This plate carries gas into and out of the second head of a corrosion-proof vacuum pump, at up to 1 bar gauge. From the centre of its underside, it rests on a 116 mm plate with 16.5 mm recesses at y ±16, where two valve rims must be held down 4 mm below the joint: the valve at y −16 opens downward and needs a 5 mm seat above it, and the one at y 16 has an 8 mm flap that lifts 1 mm past its rim's top and must still let gas by. Gas enters from −x at y −16 and leaves to +x at y 16 through G1/8 threads, 10.5 mm up, for fittings up to 20 mm long, with collars up to 18.6 mm across that reach in to x ±52. M4 screws pass at twelve places on a 51.5 mm radius from the x axis and at three places 16 mm apart, on a line 10° from x; a 3 mm pin stands up 6 mm at (−32, 0). We need 2,000 a year.

PTFE stands the vapours but can't be melt-moulded, so the plate is turned and milled from sintered rod.

It is 21 mm thick, which leaves 5.6 mm of PTFE above and below each G1/8 thread. The threads run 21.5 mm deep because PTFE is soft. Spot faces 19 mm across make room for the collars and give a flat seat.

Underneath, two plugs 16.3 mm across and 4 mm high reach into the recesses and press the valve rims. The inlet plug has the 5 mm seat. The outlet plug has a pocket 11 mm across and 1 mm deep with a ring of four 4 mm holes through it. Blown flat, the flap rests on the land between them and the gas leaves past its edge; webs of 1.7 mm remain between the holes.

A 7 mm drilling from each port runs 58 mm in, just past the axis, and so crosses all four exits. The pin's hole has 0.1 mm of play all round.

The part in OpenSCAD (millimetres):

```openscad
// Outlet head plate.

$fn = 96;

M4_CLEAR = 4.5;
HEAD_D = 116;
EDGE = 0.3;
PLATE_H = 21;
RIM_R = 51.5;
RIM_COUNT = 12;
ROW_PITCH = 16;
ROW_ANGLE = 10;
PIN_AT = [-32, 0];
PIN_D = 3;
PIN_L = 12;
FIT = 0.1;
VALVE_Y = 16;
VALVE_BORE = 12;
RECESS_D = 16.5;
SEAT_BORE = 5;
PLUG_D = RECESS_D - 2 * FIT;  // two plugs reach into the recesses below and press the valve rims
PLUG_H = 4;
GAS_H = 10.5;
GAS_D = 7;
SPOT_X = 52;
SPOT_D = 19;
POCKET_D = 11;  // behind the outlet flap
POCKET_H = 1;
OUTLET_EXIT_D = 4;
GAS_DEEP = SPOT_X + VALVE_BORE / 2;  // the cross drilling passes all four exits
G18_D = 9.73;
G18_CORE = 8.8;
G18_DEEP = 21.5;
inlet = -1;
eps = 0.01;

module plate_body() {
    r = HEAD_D / 2;
    rotate_extrude($fn = 360)
        polygon([
            [0, 0], [r - EDGE, 0], [r, EDGE],
            [r, PLATE_H - EDGE], [r - EDGE, PLATE_H], [0, PLATE_H]
        ]);
    for (y = [-VALVE_Y, VALVE_Y])
        translate([0, y, -PLUG_H])
            cylinder(d = PLUG_D, h = PLUG_H + eps);
}

module screw_hole() {
    translate([0, 0, -eps])
        cylinder(d = M4_CLEAR, h = PLATE_H + 2 * eps);
}

// blind bore from z = 0 down, open at the top
module bore(d, depth) {
    translate([0, 0, -depth])
        cylinder(d = d, h = depth + eps);
}

// G1/8 port with its spot face and the cross drilling
module gas_port() {
    cylinder(d = SPOT_D, h = HEAD_D / 2 - SPOT_X);
    bore(G18_D, G18_DEEP);
    bore(G18_CORE, G18_DEEP + 2);
    bore(GAS_D, GAS_DEEP);
}

difference() {
    plate_body();

    for (i = [0 : RIM_COUNT - 1])
        rotate([0, 0, i * 360 / RIM_COUNT])
            translate([RIM_R, 0, 0])
                screw_hole();
    rotate([0, 0, ROW_ANGLE])
        for (k = [-1, 0, 1])
            translate([k * ROW_PITCH, 0, 0])
                screw_hole();

    // the inlet flap opens downward
    translate([0, -VALVE_Y, -PLUG_H - eps])
        cylinder(d = SEAT_BORE, h = PLUG_H + GAS_H + eps);

    // the outlet flap opens upward
    translate([0, VALVE_Y, -PLUG_H - eps])
        cylinder(d = POCKET_D, h = POCKET_H + eps);
    translate([0, VALVE_Y, -PLUG_H - eps])
        for (a = [45 : 90 : 315])
            rotate([0, 0, a])
                translate([(VALVE_BORE - OUTLET_EXIT_D) / 2, 0, 0])
                    cylinder(d = OUTLET_EXIT_D, h = PLUG_H + GAS_H + 1 + eps);

    translate([PIN_AT[0], PIN_AT[1], -eps])
        cylinder(r = PIN_D / 2 + FIT, h = PIN_L / 2 + 1 + eps);

    for (side = [inlet, -inlet])
        translate([side * SPOT_X, side * -inlet * VALVE_Y, GAS_H])
            rotate([0, side * 90, 0])
                gas_port();
}
```
